Design the fixed half of a robot's shoulder. The origin is where the bending axis crosses the link's centre line; z runs along the bending axis into this half, and the link below lies toward -y.

- Drive, on the face z = 0: Ø108 flange on the far side, Ø87.97 register 9.5 long on ours, eight M3 screws on Ø102 (first 22.5° from y) reaching z = 8, a Ø3 pin at y = 51 reaching 4.5 in. Its motor end fills Ø82 to z = 71.
- Coupling, on the plane y = -76, centred on z = 0: Ø73, Ø33.97 spigot 2 long, ten M4 on Ø44 (every 30° but at z = ±22) reaching 6 in, Ø4 pin at z = -22. A 5 mm harness goes from its centre to the motor end.
- End cap at z = 79: Ø113.9 spigot, three M3 screws round it at z = 74.5.
- Moving half: starts at z = -1, Ø118, swings ±110°. Its foot passes over our side, 64 from the axis.

Peak 123 Nm about z, and as much across it. Weight matters. Ten a year.

The coupling is centred on z = 0, but this half may only fill one side of that plane. So a barrel carries a foot that reaches 42 mm across, under the moving half. That shape is not round, and ten a year repay no casting pattern: I mill it from 6061 billet.

- **Barrel.** Ø118 with a 2 mm wall round the cap's Ø114 bore. The moving foot clears it by 64 - 59 = 5 mm.
- **Ledge.** 8 thick with a Ø88 bore; the M3 screws thread through all of it.
- **Foot.** 12 thick and 84 wide, so it backs the whole coupling. Threads 7.2 deep take the M4 screws.
- **Saddle.** It ties foot to barrel, and its end is rounded off. Two Ø11 holes, 48 deep, and ten Ø10 pockets in the sole save weight.
- **Cable way.** A Ø7 hole slants at 24° from the sole through the saddle into the barrel, clear of all that turns.
- **Cap.** Two notches in the barrel's end let a lever lift it.

The model, in build123d:

```python
"""Shoulder housing."""

import math
from dataclasses import dataclass
from functools import cache
from build123d import *

TIGHT, DOWEL_PLAY = 0.02, 0.04  # a dowel's hole is reamed this much under in the piece that keeps it, and this much over in the piece that it clocks
DOWEL_D = 4
DOWEL_DEPTH = 6.6
LEAD = 0.4  # lead-in chamfer
PITCH = {2.5: 0.45, 3: 0.5, 4: 0.7, 5: 0.8, 6: 1.0, 12: 1.0}
CLEAR = {2.5: 2.9, 3: 3.4, 4: 4.5, 5: 5.5, 8: 9.0}
SUNK_HEAD = {3: 6.72, 5: 11.2}  # ISO 10642
DRILL_POINT = 140
FLANGE_PCD = 44
FLANGE_SCREWS = 6
HEAVY_ANGLES = (30, 150, 210, 330)  # four more screws from the base to the upper arm: ten hold 145 N m by friction, six hold 87
SPIGOT_D = 34
BEARING_W, BEARING_RISE = 8, 16  # crossed roller bearing: width, outside less bore
WEB = 6
CASE_DOWEL_D = 3
CASE_DOWEL_DEPTH = 5.5
PLATE_T = 4
PLATE_SPIGOT = 1.5
TUBE_OUT = 3.5
SEAL_RISE = 6
OUTPUT_PILOT = 2
ENCODER_ROOM = 7  # brake to board
BOARD_T = 1.6
WALL = 2
CAP_T = 3
PRY_W, PRY_DEPTH = 8, 1.2  # two notches in the barrel's end, to lever the cap off
CAP_SCREW_Z = 4.5
CAP_SCREWS = 3
WAIST_R, SADDLE_LAND, SADDLE_ARC = 12.5, 5, 80
WAY_D = 7
WAY_Z = 2
SOLE_POCKET_D, SOLE_POCKET_R, SOLE_POCKET_ANGLES, SOLE_SKIN = 10, 29, range(135, 420, 30), 3  # under the coupling
FOOT_TAPPED = 7.2


@dataclass(eq=False)
class Drive:
    """One size of drive. z = 0 is the face that it is mounted by, and the output looks to +z."""

    name: str
    gear: int  # size of the strain wave set
    ratio: int
    spline: tuple  # circular spline: outside, height, screw circle, screw length, screws
    cup: tuple  # flexspline: outside, height, boss, boss height, bore, room round it
    flex: tuple  # its screws: circle, size, length
    screws: int  # that mount it
    bore: int  # of the crossed roller bearing
    seat_z: float  # where that bearing starts
    clamp_t: float
    mount_l: int
    stop_d: int
    hub: tuple  # output face: screw circle, recess, screws, width of its lightening groove
    stator: tuple  # outside, stack, end turns, bore
    shaft: tuple  # journal, its bearing's outside, that bearing's name
    tube: tuple  # outside, bore, its bearing's outside, that bearing's name
    brake: tuple  # outside, length, N m
    case_pilot: int
    torque: tuple  # motor, joint rated, joint peak (N m), degrees a second
    grams: dict

    def __post_init__(s):
        s.spline_d, s.spline_h, s.spline_pcd, s.spline_screw, s.spline_screws = s.spline
        s.cup_d, s.cup_h, s.boss_d, s.boss_h, s.boss_bore, s.cup_room = s.cup
        s.flex_pcd, s.flex_m, s.flex_screw = s.flex
        s.hub_pcd, s.hub_recess, s.hub_screws, s.hub_groove = s.hub
        s.stator_d, s.stack, s.end_turn, s.stator_bore = s.stator
        s.journal, s.journal_seat, s.ball = s.shaft
        s.tube_d, s.tube_bore, s.tube_seat, s.tube_ball = s.tube
        s.brake_d, s.brake_l, s.brake_nm = s.brake
        # output side
        s.race_d, s.track_d, s.nut_thread = s.bore + BEARING_RISE, s.bore + 5, s.bore - 2
        s.seal_d, s.mount_pcd, s.case_d = s.track_d + SEAL_RISE, s.race_d + 6, s.race_d + 12
        s.race_top = s.seat_z + BEARING_W
        s.case_top, s.clamp_top = s.race_top - 1.5, s.race_top + s.clamp_t
        s.stop_z, s.lug_top = s.clamp_top + 0.5 + s.stop_d / 2, s.clamp_top + s.stop_d
        s.lug_w, s.ledge, s.hub_groove_d = s.stop_d + 1, s.mount_l - s.clamp_top, (s.boss_d + s.hub_recess) / 2
        s.hub_face = s.clamp_top + s.stop_d + 3
        s.hub_floor = s.cup_h + s.flex_screw - s.boss_h
        s.output_z, s.tube_top = s.hub_face - OUTPUT_PILOT, s.hub_floor + TUBE_OUT
        s.start, s.hub_start = 90 - 180 / s.screws, 90 - 180 / s.hub_screws  # no screw lies on the y axis
        # motor side
        s.core_z = -WEB - 1 - s.end_turn
        s.winding_end = s.core_z - s.stack - s.end_turn
        s.can_end = s.winding_end - 1 - PLATE_SPIGOT
        s.plate_pcd, s.plate_d, s.plate_z = s.stator_d + 6, s.stator_d + 12, s.can_end - PLATE_T
        s.plate_front, s.lock_thread = s.can_end + PLATE_SPIGOT, s.journal_seat + 2
        s.end_d, s.rotor_seat, s.shaft_bore = s.journal - 1, s.journal + 3, s.tube_d + 1
        s.wave_top, s.clip_bore, s.tube_seal_z = s.spline_h - 1.7, s.end_d - 0.8, s.core_z - 4
        s.brake_pcd, s.brake_end = s.brake_d - 7, s.plate_z - s.brake_l
        s.board_z = s.brake_end - ENCODER_ROOM
        s.board_top = s.board_z - BOARD_T
        s.lead_r = s.stator_d / 2 - 3.5
        s.tail = round(15 - s.board_top)  # mounting face to the bottom of a roll housing


LARGE = Drive("Large", 25, 160, spline=(85, 7, 75, 12, 12), cup=(63.5, 17, 40, 3, 20, 72), flex=(30, 5, 10), screws=8,
              bore=80, seat_z=14, clamp_t=5, mount_l=35, stop_d=5, hub=(73, 64, 8, 10), stator=(70, 18, 4, 43),
              shaft=(20, 27, "6704"), tube=(15, 12.5, 21, "6702"), brake=(48, 18, 0.8), case_pilot=88, torque=(1.1, 75, 123, 60),
              grams=dict(spline=125, flex=35, wave=80, stator=255, rotor=85, brake=150, disc=20, race=110))


@dataclass(eq=False)
class Pitch:
    """The two half barrels of a pitch module. z runs from the link's centre line to the cap; the foot looks to -y."""

    name: str
    drive: Drive
    d: int
    length: int  # over both caps
    reach: int  # axis to the face of the foot
    foot_r: int
    foot_t: int
    saddle: tuple  # z where it ends at the barrel, and at the foot's corners
    way_angle: int  # of the cable way, from the barrel's axis
    hollows: tuple  # two holes that lighten the saddle from its inner end: x, y, diameter, depth

    def __post_init__(p):
        p.r, p.bore, p.end = p.d / 2, p.d - 2 * WALL, p.length / 2 - CAP_T
        p.waist_y = p.foot_t - p.reach + WAIST_R + 1
        p.waist_x = math.sqrt((p.r + WAIST_R) ** 2 - p.waist_y**2)
        p.corner_r = math.ceil(math.hypot(p.foot_r, p.reach)) + 1
        p.way = Pos(0, -p.reach, WAY_Z) * Rot(-p.way_angle, 0, 0)  # its z runs up the cable way
        p.way_end = round((p.reach - p.bore / 2 + 1) / math.sin(math.radians(p.way_angle)))


SHOULDER = Pitch("Shoulder", LARGE, d=118, length=164, reach=76, foot_r=42, foot_t=12, saddle=(62, 34), way_angle=24, hollows=(31.5, -57.5, 11, 48))


def chamfered(*corners):
    """A half section from corners (diameter, z), or (diameter, z, chamfer), as points (radius, z)."""
    points = [Vector(c[0] / 2, c[1]) for c in corners]
    out = []
    for k, (corner, here) in enumerate(zip(corners, points)):
        sides = (points[k - 1], points[(k + 1) % len(points)])
        out += [here + (side - here).normalized() * corner[2] for side in sides] if len(corner) > 2 else [here]
    return [(round(p.X, 4), round(p.Y, 4)) for p in out]


def half_section(points):
    with BuildSketch(Plane.XZ) as section:
        with BuildLine():
            Polyline(*points, close=True)
        make_face()
    return section.sketch


def mouth(d, z, inward):
    """Two corners, in rising z: the lead-in of a bore that runs from z toward inward (1 or -1)."""
    return [(d + 2 * LEAD, z), (d, z + inward * LEAD)][::inward]


def polar(r, angle):
    return r * math.cos(math.radians(angle)), r * math.sin(math.radians(angle))


def circle_of(pcd, count, start=0):
    return [polar(pcd / 2, start + k * 360 / count) for k in range(count)]


def radial(r, angle, z):
    """A place on a cylinder, with its z pointing outward."""
    return Rot(0, 0, angle) * Pos(r, 0, z) * Rot(0, 90, 0)


def drilled_depth(m, tapped):
    return round(tapped + 2 * PITCH[m], 1)


def point_of(d):
    return d / 2 / math.tan(math.radians(DRILL_POINT / 2))


@cache
def blind_hole(d, depth):
    with BuildPart() as hole:
        revolve(half_section(chamfered((0, 0), (d, 0), (d, -depth), (0, -depth - point_of(d)))), Axis.Z)
    return hole.part


@cache
def tapped_hole(m, tapped):
    """A blind thread, with the tap drill's hole and point below it."""
    core, depth = m - PITCH[m], drilled_depth(m, tapped)
    with BuildPart() as hole:
        revolve(half_section(chamfered((0, 0), (m, 0), (m, -tapped), (core, -tapped), (core, -depth), (0, -depth - point_of(core)))), Axis.Z)
    return hole.part


@cache
def through_hole(d, depth, sunk_d=None):
    """A hole from z = 0 down, countersunk at 90 degrees if sunk_d is given."""
    mouth = [(sunk_d, 0), (d, (d - sunk_d) / 2)] if sunk_d else [(d, 0)]
    with BuildPart() as hole:
        revolve(half_section(chamfered((0, 0), *mouth, (d, -depth), (0, -depth))), Axis.Z)
    return hole.part


def on_face(z, points, up=True):
    """Places for holes in the face at z, which looks up or down."""
    return Locations(*[Pos(x, y, z) * Rot(0 if up else 180, 0, 0) for x, y in points])


FLANGE_HOLES = circle_of(FLANGE_PCD, FLANGE_SCREWS)
HEAVY_HOLES = FLANGE_HOLES + [polar(FLANGE_PCD / 2, a) for a in HEAVY_ANGLES]


def flange_holes(s):
    """The screws of a coupling half that passes on the torque of the drive s."""
    return HEAVY_HOLES if s is LARGE else FLANGE_HOLES


def mount_holes(s):
    return circle_of(s.mount_pcd, s.screws, s.start)


def case_dowel(s):
    return 0, s.mount_pcd / 2


def ledge_dowel_depth(s):
    """Blind where the ledge is thick enough, else through."""
    return CASE_DOWEL_DEPTH if s.ledge > CASE_DOWEL_DEPTH + 2 else s.ledge


def ledge_dowel_hole(s):
    return (blind_hole if ledge_dowel_depth(s) < s.ledge else through_hole)(CASE_DOWEL_D + DOWEL_PLAY, ledge_dowel_depth(s))


CAP_ANGLES = [90 + k * 360 / CAP_SCREWS for k in range(CAP_SCREWS)]
SOLE_POCKETS = [polar(SOLE_POCKET_R, a) for a in SOLE_POCKET_ANGLES]
SOLE_DOWEL = (0, -FLANGE_PCD / 2)  # toward the foot's round end, for plug and socket alike


def saddle_corners(p):
    """On the +x side: where the waist leaves the foot's edge, and where it meets the barrel."""
    edge = (p.foot_r, p.waist_y - math.sqrt(WAIST_R**2 - (p.foot_r - p.waist_x) ** 2))
    return edge, (p.waist_x * p.r / (p.r + WAIST_R), p.waist_y * p.r / (p.r + WAIST_R))


def saddle_end(p):
    """The ends (radius, z) of the arc that rounds the saddle off."""
    return (p.r + SADDLE_LAND, p.saddle[0]), (p.corner_r, p.saddle[1])


def foot_plane(p):
    """The face of the foot; its y runs along the barrel's axis."""
    return Plane((0, -p.reach, 0), x_dir=(1, 0, 0), z_dir=(0, -1, 0))


def way_drilled(p):
    return p.way_end + WAY_D + 1


def saddle_hollows(p):
    x, y, *_ = p.hollows
    return [(-x, y), (x, y)]


@cache
def half_barrel(p, start):
    """What housing and yoke share: barrel, saddle, foot, cable way, and the holes for coupling and cap."""
    edge, blend = saddle_corners(p)
    with BuildPart() as half:
        with BuildSketch(Plane.XY.offset(start)):
            with BuildLine():
                Polyline((0, -p.reach), (p.foot_r, -p.reach), edge)
                ThreePointArc(edge, (p.waist_x - WAIST_R, p.waist_y), blend)
                Line(blend, (0, 0))
                mirror(about=Plane.YZ)
            make_face()
        extrude(amount=p.saddle[0] - start)
        with BuildSketch(Plane.XZ):  # the saddle's end is rounded off about the barrel's axis
            with BuildLine():
                high, low = saddle_end(p)
                RadiusArc(high, low, SADDLE_ARC)
                Polyline(low, (p.corner_r, p.end), (high[0], p.end), high)
            make_face()
        revolve(axis=Axis.Z, mode=Mode.SUBTRACT)
        with BuildSketch(Plane.XY.offset(start)):
            Circle(p.r)
        extrude(amount=p.end - start)
        with BuildSketch(foot_plane(p)):  # the foot reaches over the centre line, past the other half
            with BuildLine():
                ThreePointArc((-p.foot_r, 0), (0, -p.foot_r), (p.foot_r, 0))
                Polyline((p.foot_r, 0), (p.foot_r, 2), (-p.foot_r, 2), (-p.foot_r, 0))
            make_face()
        extrude(amount=-p.foot_t)
        with Locations(p.way):
            Cylinder(WAY_D / 2, way_drilled(p), align=(Align.CENTER, Align.CENTER, Align.MIN), mode=Mode.SUBTRACT)
        with Locations(foot_plane(p)):
            add(through_hole(SPIGOT_D, p.foot_t - 2, SPIGOT_D + 2 * LEAD), mode=Mode.SUBTRACT)
            with Locations(*flange_holes(p.drive)):
                add(tapped_hole(4, FOOT_TAPPED), mode=Mode.SUBTRACT)
            with Locations(SOLE_DOWEL):
                add(blind_hole(DOWEL_D - TIGHT, DOWEL_DEPTH), mode=Mode.SUBTRACT)
            with Locations(*SOLE_POCKETS):
                add(through_hole(SOLE_POCKET_D, p.foot_t - SOLE_SKIN), mode=Mode.SUBTRACT)
        with Locations(*[radial(p.r, a, p.end - CAP_SCREW_Z) for a in CAP_ANGLES]):
            add(through_hole(CLEAR[3], 2 * WALL, SUNK_HEAD[3]), mode=Mode.SUBTRACT)
        with on_face(start, saddle_hollows(p), up=False):
            add(blind_hole(*p.hollows[2:]), mode=Mode.SUBTRACT)
        with Locations((0, 0, p.end)):
            Box(2 * p.d, PRY_W, 2 * PRY_DEPTH, mode=Mode.SUBTRACT)
    return half.part


@cache
def make_pitch_housing(p):
    s = p.drive
    with BuildPart() as housing:
        add(half_barrel(p, 0))
        revolve(half_section(chamfered((0, 0), *mouth(s.case_pilot, 0, 1), (s.case_pilot, s.ledge), (p.bore, s.ledge), *mouth(p.bore, p.end, -1), (0, p.end))), Axis.Z, mode=Mode.SUBTRACT)
        with on_face(s.ledge, mount_holes(s)):
            add(through_hole(3, s.ledge), mode=Mode.SUBTRACT)
        with on_face(0, [case_dowel(s)], up=False):
            add(ledge_dowel_hole(s), mode=Mode.SUBTRACT)
    return housing.part


result = make_pitch_housing(SHOULDER)
```
